A steered wheel's 30 mm pin turns in two 30206 taper roller bearings, whose inner rings sit with 158 mm between their facing ends. One M10 bolt at the top of the pin clamps the whole stack with up to 25 kN. None of that force may reach the rollers, yet their end play must come out between 0 and 0.05 mm; a shim of about 0.5 mm is chosen for this at assembly. The part wanted holds the inner rings apart. It runs in grease inside a closed housing with a 56 mm bore. Yearly need: 150.

The part is a strut round the pin, so I make it a plain tube, turned from S355. Its length is 158 less the 0.5 mm shim, so 157.5 mm. Both ends are faced square, because a slanted end would tilt a bearing ring.

The outside is 38 mm, which stays 9 mm clear of the housing all round. The 31 mm bore slides over the pin with 0.5 mm to spare all round. That leaves a 3.5 mm wall and 379 mm² of steel, which carries 25 kN at 66 MPa.

At that stress the tube shortens by 66 / 210,000 × 157.5 = 0.05 mm, as much as the whole end play allowed. So the shim has to be chosen with the bolt fully tight. A thinner wall would shorten more. Oil is enough protection in the greased housing, and a coating on the ends would upset the length.

The part in FreeCAD (millimetres):

```python
"""Cone spacer. The end bolt clamps gear, cones, shim and spacer solid, so that none of its force passes the rollers. z is the height above the floor that the machine stands on, so the tube runs from 326 to 483.5 along the pin's axis."""

import FreeCAD as App
import Part
from FreeCAD import Vector

CONE_W = 16
CONE_Z = (310, 500)
SPACER, CONE_SHIM = (31, 38), 0.5  # tube and shim between the cones: the shim is chosen for 0 to 0.05 of end play

start, length = CONE_Z[0] + CONE_W, CONE_Z[1] - CONE_Z[0] - 2 * CONE_W - CONE_SHIM
outside = Part.makeCylinder(SPACER[1] / 2, length, Vector(0, 0, start))
bore = Part.makeCylinder(SPACER[0] / 2, length, Vector(0, 0, start))
spacer = outside.cut(bore)

result = spacer
Part.show(result)
```
